This is the drive wheel's body for an indoor robot of about 9 kg. It carries a bought rubber tyre and takes its torque from a steel axle. Positions count along the axle from its outer end, outward positive.

- Tyre: 65 mm outside, 16 mm wide, 53.6 mm bore before stretching. It lies from -11 to +5.
- Axle: 5.96 mm diameter, with an M3 thread in its end.
- A cross pin, 2.5 mm thick and 12 mm long, passes through the axle at -10.
- Peak torque 0.95 N m; up to 90 N on the tyre.
- The gearbox's face is at -13, and a chassis wall at +7.5. With the robot lifted, the wheel hangs 24 mm lower, and an arch in that wall lets it through. Outside the wall hangs the body's skirt, its inner face at +13.5 and its hem 20 mm above the floor the robot stands on.
- The wheel must come off outward, with one screw, for cleaning.

The workshop needs ten a year.

Ten wheels a year don't justify a mould, and the hub has a blind slot and ribs, so the wheel is printed from nylon powder in one piece.

The tyre stretches on to a 55 mm rim between two flanges, 57.4 mm across and 1 mm wide. These reach from -12 to +6 and clear both neighbours. The tyre's middle lies at -3, over the hub, so the load hardly twists the wheel on its axle.

The hub is 17 mm across and 11.5 mm long, with a 6.25 mm bore that slides freely. A slot open toward the gearbox drops over the cross pin. At 0.95 N m each end of the pin presses with about 104 N on 7.2 mm², or 14.5 MPa, which PA12 bears.

A 2.5 mm web closes the hub and rests on the axle's end, where one M3 screw holds it. Six ribs, 2 mm thick and 8 mm deep, tie hub and rim together behind the web.

One need is missed: with the skirt on, the wheel doesn't come off with one screw. The hub must slide 11.5 mm to leave the axle, but the outer flange meets the skirt after 7.5 mm. The skirt needs a notch in its hem at each wheel, 70 mm wide and 25 mm high, centred on the hanging axle. The hanging wheel is 61 mm wide at the hem and rises 21 mm above it, so it passes. The wheel itself can stay as drawn.

CAD program (build123d, mm):

```python
"""Wheel. The axle's end lies at z = 0, and its cross pin drives the slot in the hub."""

from build123d import *

CLEAR = {2: 2.2, 2.2: 2.5, 2.5: 2.9, 2.9: 3.3, 3: 3.4, 3.5: 4, 4: 4.5, 5: 5.5}
TRACK = 258
TYRE_W = 16
RIM_D = 55
CASE_X = 88
OUTPUT_FACE = 7
AXLE_START = 1
AXLE_STEPS = ((5.96, 6.2), (9, 9.6), (7.08, OUTPUT_FACE), (5.96, 20.2))
DRIVE_PIN = (2.5, 12)
DRIVE_PIN_AT = 10
HUB_D, HUB_L, HUB_BORE, WHEEL_WEB, RIM_FLANGE = 17, 11.5, 6.25, 2.5, 1.2
UP = (Align.CENTER, Align.CENTER, Align.MIN)
DOWN = (Align.CENTER, Align.CENTER, Align.MAX)


def length(steps, count=None):
    return sum(size for _, size in steps[:count])


out, rim, hub = TRACK / 2 + TYRE_W / 2 - CASE_X - AXLE_START - length(AXLE_STEPS), RIM_D / 2, HUB_D / 2
inner, flange = out - TYRE_W, rim + RIM_FLANGE
with BuildPart() as wheel:
    with BuildSketch(Plane.XZ):
        Polygon((0, -HUB_L), (hub, -HUB_L), (hub, 0), (rim - 3, 0), (rim - 3, inner - 1), (flange, inner - 1), (flange, inner), (rim, inner),
                (rim, out), (flange, out), (flange, out + 1), (rim - 3, out + 1), (rim - 6, WHEEL_WEB), (0, WHEEL_WEB), align=None)
    revolve(axis=Axis.Z)
    with PolarLocations((hub + rim - 3) / 2, 6):
        Box(rim - hub - 1, 2, 8, align=DOWN)
    Cylinder(HUB_BORE / 2, HUB_L, align=DOWN, mode=Mode.SUBTRACT)
    with Locations((0, 0, DRIVE_PIN[0] / 2 + 0.5 - DRIVE_PIN_AT)):
        Box(DRIVE_PIN[1] + 0.8, DRIVE_PIN[0] + 0.3, HUB_L, align=DOWN, mode=Mode.SUBTRACT)
    Cylinder(CLEAR[3] / 2, out, align=UP, mode=Mode.SUBTRACT)

result = wheel.part
```
